Seen from below, a padded chair seat shows staples and raw cloth. This part hides them. It also fills the space between seat board and frame, so the sitter's weight passes through it. Datum: middle of the board's underside; x across, y to the rear, z up.

1. The board, about 450 mm wide and 400 mm deep, curves up from the middle to x = ±64 and rises at 6° beyond. From y = -115 its front bends down, by 27° in all. Its outer 20 mm carry a 1 mm cloth hem and staples 0.6 mm high.
2. M6 screws pass up square to the board and enter it at x = ±165, y = ±80. Each goes through a steel plate 22 mm wide, parallel to the board and 13.7 mm below it, which reaches 26 mm from the screw away from the seat's middle.
3. Frame rails, 30 mm wide, run fore and aft at x = ±209 from y = -115. Their tops are at z = 13.7, 4 to 6 mm under the sloping board.
4. Up to 700 N comes down at one plate.
5. No fixings beyond the seat's own screws; 20,000 a year.

One polypropylene moulding can be both cover and spacer. The cover's walls are 2 mm thick, those of its posts about 3 mm, and the floor lies 1.8 mm under the board, just clear of hem and staples. The rim rises 1.5 mm past the board's underside, so the raw edge is hidden and only a thin line shows.

Four hollow posts stand on the steel plates and reach the board, so tightening the screws clamps solid plastic and doesn't bow the floor. Each post is a long oval, 16 mm wide, running from the screw outward along the plate. Draft leaves it about 210 mm² of bearing area at the plate, so 700 N gives a little over 3 MPa. The screws press harder: tightened to 2.5 Nm, each pulls with about 2 kN, which adds 10 MPa on average. But the screw stands at one end of the oval, 8.5 mm from its middle, and there it adds up to about 24 MPa. With the sitter that makes 27 MPa, not far below the 30 MPa or so at which polypropylene yields. It also creeps and the clamping slackens, so the screws carry a thread-locking patch.

Two ribs, 3 mm wide and 150 mm long, fill the gap over the rails just inside the hem. They support the board's sides when someone sits to one side. Posts and rim have draft. Above the floor the posts' draft runs the wrong way, but over 1.8 mm that is an undercut of only 0.03 mm, which polypropylene slips past, so a plain two-part mould will do.

CAD program (CadQuery, mm):

```python
"""Undercover. The origin is in the middle of the board's thickness, 4 mm above the brief's datum."""

import cadquery as cq
from math import atan2, copysign, cos, degrees, radians, sin, tan

OVAL_H = 15
FOOT_Y = 213
HOOP_Y = 101
HOOP_H = 492
CROSS_D = 18
CROSS_Z = 436
CRANK_IN = 32
CRANK_OUT = 180
DISH = 6
RAIL_X = 209
RAIL_FRONT = -115
TAB_T = 3
TAB_REACH = 17
RAKE = degrees(atan2(FOOT_Y - HOOP_Y, HOOP_H))
CROSS_Y = FOOT_Y - CROSS_Z * tan(radians(RAKE)) - (OVAL_H + CROSS_D) / 2 / cos(radians(RAKE))
CRANK = (CRANK_OUT - CRANK_IN) * tan(radians(DISH))
RAIL_Z = (CROSS_D + OVAL_H) / 2
SEAT_PLY = 8
CLOTH = 1
EASE = 2.5
COVER_WALL = 2
RIM = 1.5
RIM_PLAY = 0.4
SEAT_CORNERS = [(0, -258, 1500), (215, -254, 78), (228, -100, 900), (223, 128, 92), (0, 156, 900)]
BOARD_SIDE = [(2 * CRANK_IN, DISH), (200, 0)]
BOARD_FRONT = [(115, 0), (115, -27), (75, 0)]
BOARD_REAR = [(190, 0)]
SEAT_DEPTH = 1.8
COVER_EDGE = 3
SEAT_SCREW_U = 165
BOSS_D = 16
BOSS_BORE = 9
BEARER = (3, 150)


def trace(folds, s, h):
    """Where a bent sheet carries the point s along it and h above it."""
    spot, way = 0j, 1
    for length, angle in folds:
        run = min(s, length)
        bend = radians(angle) * run / length
        turn = complex(cos(bend), sin(bend))
        spot += way * ((turn - 1) * length / radians(angle) / 1j if angle else run)
        way, s = way * turn, s - run
    spot += way * complex(s, h)
    return spot.real, spot.imag


def bent(u, v, h=0):
    """The place (x, y, z) of a point of the seat's board, h above its middle."""
    y, h = trace(BOARD_REAR if v > 0 else BOARD_FRONT, abs(v), h)
    x, z = trace(BOARD_SIDE, abs(u), h)
    return x if u >= 0 else -x, y if v >= 0 else -y, z


def layer(low, high):
    """What lies between two heights over the board."""
    flat = BOARD_FRONT[0][0]
    bend = flat + BOARD_FRONT[1][0]
    front = bend + BOARD_FRONT[2][0]
    rear = BOARD_REAR[0][0]
    arc = BOARD_SIDE[0][0]
    side = arc + BOARD_SIDE[1][0]

    def at(v, h):
        return bent(0, v, h)[1:]

    path = (
        cq.Workplane("XZ")
        .threePointArc(bent(arc / 2, 0)[::2], bent(arc, 0)[::2])
        .lineTo(*bent(side, 0)[::2])
    )
    return (
        cq.Workplane("YZ")
        .moveTo(*at(0, low))
        .lineTo(*at(-flat, low))
        .threePointArc(at(-(flat + bend) / 2, low), at(-bend, low))
        .lineTo(*at(-front, low))
        .lineTo(*at(-front, high))
        .lineTo(*at(-bend, high))
        .threePointArc(at(-(flat + bend) / 2, high), at(-flat, high))
        .lineTo(*at(0, high))
        .lineTo(*at(rear, high))
        .lineTo(*at(rear, low))
        .close()
        .sweep(path, transition="transformed")
        .mirror("YZ", union=True)
    )


def plan(z, grow=0):
    """The outline of the seat's foam at a height z, which stands a little beyond its board."""
    half = [(*bent(u, v, SEAT_PLY / 2)[:2], r) for u, v, r in SEAT_CORNERS]
    corners = half + [(-x, y, r) for x, y, r in half[-2:0:-1]]
    spots = [cq.Vector(x, y) for x, y, _ in corners]
    line = cq.Workplane("XY", origin=(0, 0, z))
    for k, spot in enumerate(spots):
        r = corners[k][2]
        a = (spots[k - 1] - spot).normalized()
        b = (spots[(k + 1) % len(spots)] - spot).normalized()
        middle, angle = (a + b).normalized(), a.getAngle(b) / 2
        center = spot + middle * (r / sin(angle))
        scale = (r + EASE + grow) / r
        start = center + (spot + a * (r / tan(angle)) - center) * scale
        end = center + (spot + b * (r / tan(angle)) - center) * scale
        line = line.lineTo(start.x, start.y) if k else line.moveTo(start.x, start.y)
        line = line.threePointArc(center - middle * (r * scale), end)
    return line.close()


RAIL_TOP = RAIL_Z + OVAL_H / 2
SEAT_Z = RAIL_TOP + COVER_WALL + SEAT_DEPTH + SEAT_PLY / 2 - (RAIL_X - OVAL_H / 2 - CRANK_IN) * tan(radians(DISH)) + 0.3
SEAT_HOLES = [(s * SEAT_SCREW_U, t * (CROSS_Y - TAB_REACH)) for s in (1, -1) for t in (1, -1)]
SEAT_DROP = (SEAT_Z + CRANK) * cos(radians(DISH)) - CROSS_D / 2  # from the middle of the board to the underside of the steel plates


def behind(h):
    """All that lies behind a height over the board, and 25 beyond its edge."""
    box = plan(0).val().BoundingBox()
    return (
        cq.Workplane("XY", origin=(box.center.x, box.center.y, 0))
        .box(box.xlen + 50, box.ylen + 50, 200)
        .cut(layer(h, h + 1))
        .solids("<Z")
    )


def tray(wall):
    """A cover's inside (wall = 0) or outside, with walls that reach far above its rim."""
    top = bent(SEAT_CORNERS[-2][0], 0)[2] + 10
    grow = CLOTH + RIM_PLAY + 1 + wall
    draft = (70 + top) * tan(radians(0.8))
    walls = cq.Solid.makeLoft([plan(-70, grow - draft).val(), plan(top, grow).val()], True)
    return (
        cq.Workplane(obj=walls)
        .cut(behind(-SEAT_PLY / 2 - SEAT_DEPTH - wall))
        .faces()
        .filter(lambda f: abs(f.normalAt().z) < 0.1)
        .edges()
        .filter(lambda e: e.BoundingBox().zmax < top - 1)
        .fillet(COVER_EDGE - COVER_WALL + wall)
    )


cover = tray(COVER_WALL).intersect(behind(RIM - SEAT_PLY / 2)).cut(tray(0))

# Four hollow posts stand on the steel plates and two ribs on the rails, and all reach up to the board
posts = [(bent(u, v, -SEAT_PLY)[0], v + copysign(TAB_REACH / 2, v)) for u, v in SEAT_HOLES]
top, height = bent(SEAT_SCREW_U, 0)[2], SEAT_DROP + TAB_T
bearers = (
    cq.Workplane("XY", origin=(0, RAIL_FRONT + 5 + BEARER[1] / 2, RAIL_TOP - SEAT_Z))
    .pushPoints([(RAIL_X - 6.5, 0), (6.5 - RAIL_X, 0)])
    .box(*BEARER, 10, centered=(True, True, False))
)
props = (
    cq.Workplane("XY", origin=(0, 0, top))
    .pushPoints(posts)
    .slot2D(TAB_REACH + BOSS_D, BOSS_D, 90)
    .extrude(-height, taper=1)
    .union(bearers)
    .intersect(layer(TAB_T - SEAT_DROP, -SEAT_PLY / 2))
)
bores = (
    cq.Workplane("XY", origin=(0, 0, top))
    .pushPoints(posts)
    .slot2D(TAB_REACH + BOSS_BORE, BOSS_BORE, 90)
    .extrude(-height, taper=-1)
)

result = cover.union(props).cut(bores)
```
